Four small shafts enter the coater's vacuum through rotary seals: three turn motor-driven shutters, and one turns the window's flap by hand. Each needs a sleeve outside that stops the air from pushing the shaft in. On the window it is also the grip.

Heights are from the mouth of the port, outward along the shaft. A bronze gland stands on the port: a hexagon of 22 mm across flats up to 10, then a round barrel of 14 mm up to 44, where its end face can take thrust. The shaft is 5.95 mm thick and has a flat, 2.5 mm from its axis, from 45 upward. On the window it ends at 58. On the shutters a motor coupling begins at 73, and a post stands 25 mm from the axis.

Air pushes with 0.1 × π × 3² = 2.8 N. The sleeve turns with the shaft, in room air, and is touched by hand. 160 a year.

The sleeve is a cap over the gland. Its 14.2 mm bore runs over the 14 mm barrel with 0.1 mm all round, and its inner shoulder, at 44.05 mm, comes down on the gland's end face. There it takes the 2.8 N.

Above the shoulder a reamed 6 mm bore holds the shaft over 15 mm of length. A narrower nose, 13 mm across, provides the last 6 mm of that. The window's shaft ends 1 mm short of the nose's tip, so it is held over 14 mm. An M4 set screw at height 48 bears on the shaft's flat, so the sleeve can't slip round when a hand turns it. The wall is thick enough for an 8 mm screw to sit wholly below the surface.

The outside is 25 mm across and 41 mm long, a fair grip for two fingers. It starts 2 mm above the hexagon and stays 12.5 mm from the post. It is turned from 304 bar, which needs no coating where hands rub.

CAD program (build123d, mm):

```python
"""Feed sleeve."""

from build123d import *

SHAFT_D = 6
GLAND_HIGH = 44
SLEEVE_SCREW = 48
X, Y, Z = Vector(1, 0, 0), Vector(0, 1, 0), Vector(0, 0, 1)
MIDDLE = [(0, 0)]
CUT = Mode.SUBTRACT


def at(point, way=Z, across=None):
    """The place at point whose z looks along way."""
    return Plane(origin=point, z_dir=way, x_dir=across).location


def radial(angle, r, z):
    """A place on a radius, looking outward, with its y up."""
    return Rot(0, 0, angle) * at((r, 0, z), X, Y)


def rod(d, z0, z1, points=MIDDLE, on=Plane.XY, mode=Mode.ADD):
    with BuildSketch(on.offset(z0)) as sketch:
        with Locations(*points):
            Circle(d / 2)
    extrude(sketch.sketch, z1 - z0, dir=on.z_dir, mode=mode)


def bore(d, z0, z1, points=MIDDLE, on=Plane.XY):
    rod(d, z0, z1, points, on, CUT)


def turned(profile, on=Plane.XY, mode=Mode.ADD):
    """Revolves corners (radius, height) about the plane's z."""
    with BuildSketch(Plane(on.origin, on.x_dir, -on.y_dir)) as sketch:
        Polygon(*profile, align=None)
    revolve(sketch.sketch, Axis(on.origin, on.z_dir), mode=mode)


def cross_hole(d, z, r0, r1, angle=0):
    bore(d, r0, r1, on=Plane(radial(angle, 0, z)))


d = 25
top = 53
tip = 59

with BuildPart() as part:
    turned([(7.1, 12), (d / 2 - 1, 12), (d / 2, 13), (d / 2, top - 1), (d / 2 - 1, top), (6.5, top), (6.5, tip - 1), (5.5, tip), (SHAFT_D / 2, tip), (SHAFT_D / 2, GLAND_HIGH + 0.05), (7.1, GLAND_HIGH + 0.05)])
    cross_hole(4, SLEEVE_SCREW, 0, d / 2)

result = part.part
```
